A 9 V battery, 45 long, 26.5 high, 17.5 thick and 45 g, rides on its long side against the inner face of a robot's side plate. Design what lies between them, so that no metal edge wears into it when the robot falls.

Datum: centre of an 8 mm bore in the plate, on its inner face.

- The plate's rim is an arc of 40 mm radius, centred 13 mm below. Next to the plate, the battery's top may stand about 3 mm above it.
- A bracket 2 mm thick and 25 mm wide lies on the plate, its top rounded about the bore, which goes through both.
- Four M2.5 nuts sit on it on a 17 mm circle, at 45 degrees; their screws end 4.5 mm from the plate.
- Two 2 mm cable ties hold the battery, through holes 8.5 mm fore and aft of the bore.
- Controller pins begin 21 mm inboard and end 5.7 mm above the datum. From 14.5 mm aft of it, servo plugs stand 8 mm higher, so the battery's middle lies 8.5 mm fore of the bore.

600 a year.

The nuts need depth low down, but the rim needs only a thin cover. So the seat is a wedge, and the battery leans outward by 14 degrees, which lifts its inboard top edge to nearly 7 mm above the rim. The seat is 1.2 mm thick at the rim and nearly 7 mm at the battery's foot, which keeps material over the upper screw ends, behind the battery. A 0.6 mm lip follows the arc and keeps the sheet's edge off the battery.

A ledge 10 mm deep, 2 mm thick at its end and over 6 mm at its root, carries the battery's weight. It ends 17 mm from the plate, short of the pins. The battery reaches 23 mm, and clears the pins' tops by over 2 mm. The ledge's inner corner has a 3 mm radius to suit the battery's edge.

The back has pockets for the bracket, nuts and screw ends, with 0.3 mm of play. A 7.7 mm peg hangs the seat in the bore, and two 3 mm slots let the ties through, so it needs no screws.

Black nylon 12, sintered, gives these pockets without a mould. It is built on its side, so that wedge, ledge and peg lie in the layers.

The part in CadQuery (millimetres):

```python
"""Battery seat."""

from math import cos, radians, sin
import cadquery as cq

T = 1.5
STRAP_W = 25
RING_R, RING_BORE = 8.5, 8
M3_HOLE = 3.2
RING_DIAGONAL = RING_R * cos(radians(45))
DIAGONALS = [(i * RING_DIAGONAL, j * RING_DIAGONAL) for i in (1, -1) for j in (1, -1)]
SERVO_W = 19.8
HEAD_ROOM = 2.5
AXIS_H = SERVO_W / 2 + HEAD_ROOM + T
L_T = 2
L_SHORT = AXIS_H + L_T
SIDE_R = 40
SIDE_ARC_DROP = 13
LEAN = 14
PACK_R = 3
CELL_H = 26.5
CELL_R = 3
CELL_PROUD = 3
WEDGE_T = 1.2
LEDGE_L = 10
LEDGE_T = 2
CELL_SEAT_L = 28
SEAT_LIP = 0.6
SEAT_PLAY = 0.3
TIE_W = 2
NUT = {2.5: (5, 2), 3: (5.5, 2.4), 4: (7, 3.2)}
RING_SCREW_L = 6  # M2.5, through the side plate, the bracket and a nut


def rim_height(tip):
    """The side plate's rim over its bore, along a battery that is tipped by so many degrees."""
    return SIDE_R - SIDE_ARC_DROP * cos(radians(tip))


def on_wedge(tip, inboard, up):
    """A point measured from the top of a seat's sloping face. Origin in the side plate's bore, on its inner face; +x is outboard."""
    c, s = cos(radians(LEAN)), sin(radians(LEAN))
    x = -WEDGE_T - inboard
    return x * c + up * s, rim_height(tip) - x * s + up * c


def battery_seat(length, drop, tip):
    """A wedge with a ledge. It covers the side plate's upper two nuts and screw ends, hangs by a peg in the bore, and is tied in with its battery."""
    upright = cq.Plane((0, 0, 0), (0, 1, 0), (cos(radians(tip)), 0, -sin(radians(tip))))
    foot = -RING_BORE / 2 - 1
    lip = on_wedge(tip, 0, SEAT_LIP)
    corner = on_wedge(tip, 0, -drop)
    seat = (
        cq.Workplane("XZ")
        .polyline([
            (0, foot),
            (0, lip[1]),
            lip,
            corner,
            on_wedge(tip, LEDGE_L, -drop),
            on_wedge(tip, LEDGE_L, -drop - LEDGE_T),
            (-L_T - LEDGE_T, foot),
        ])
        .close()
        .extrude(length / 2, both=True)
        .edges(cq.selectors.NearestToPointSelector((corner[0], 0, corner[1])))
        .fillet(min(PACK_R, CELL_R))
    )

    # follows the side plate's rim, and keeps its edge off the battery
    rim = cq.Workplane(upright).center(0, -SIDE_ARC_DROP).circle(SIDE_R + SEAT_LIP).extrude(-SIDE_R)
    seat = seat.intersect(rim)

    # room for the L bracket
    bracket = (
        cq.Workplane(upright)
        .circle(STRAP_W / 2 + SEAT_PLAY)
        .extrude(-L_T)
        .center(0, -L_SHORT / 2)
        .rect(STRAP_W + 2 * SEAT_PLAY, L_SHORT)
        .extrude(-L_T)
    )
    nuts = (
        cq.Workplane(upright)
        .pushPoints(DIAGONALS)
        .circle((NUT[2.5][0] / cos(radians(30)) + 2 * SEAT_PLAY) / 2)
        .extrude(-L_T - NUT[2.5][1] - SEAT_PLAY)
    )
    screws = (
        cq.Workplane(upright)
        .pushPoints(DIAGONALS)
        .circle(M3_HOLE / 2)
        .extrude(T - RING_SCREW_L - SEAT_PLAY)
    )
    seat = seat.cut(bracket).cut(nuts).cut(screws)

    # peg
    peg = (
        cq.Workplane(upright)
        .workplane(offset=-L_T)
        .circle(RING_BORE / 2 - SEAT_PLAY / 2)
        .extrude(L_T + T / 2)
    )
    seat = seat.union(peg).faces(">X").edges().chamfer(0.4)

    # slots for the ties
    slot_top = corner[1] + LEDGE_L / 3
    slots = (
        cq.Workplane("YZ")
        .pushPoints([(j * RING_R * cos(radians(tip)), slot_top - SIDE_R / 2) for j in (1, -1)])
        .rect(TIE_W + 1, SIDE_R)
        .extrude(-SIDE_R)
    )
    return seat.cut(slots)


result = battery_seat(CELL_SEAT_L, CELL_H - CELL_PROUD, 0)
```
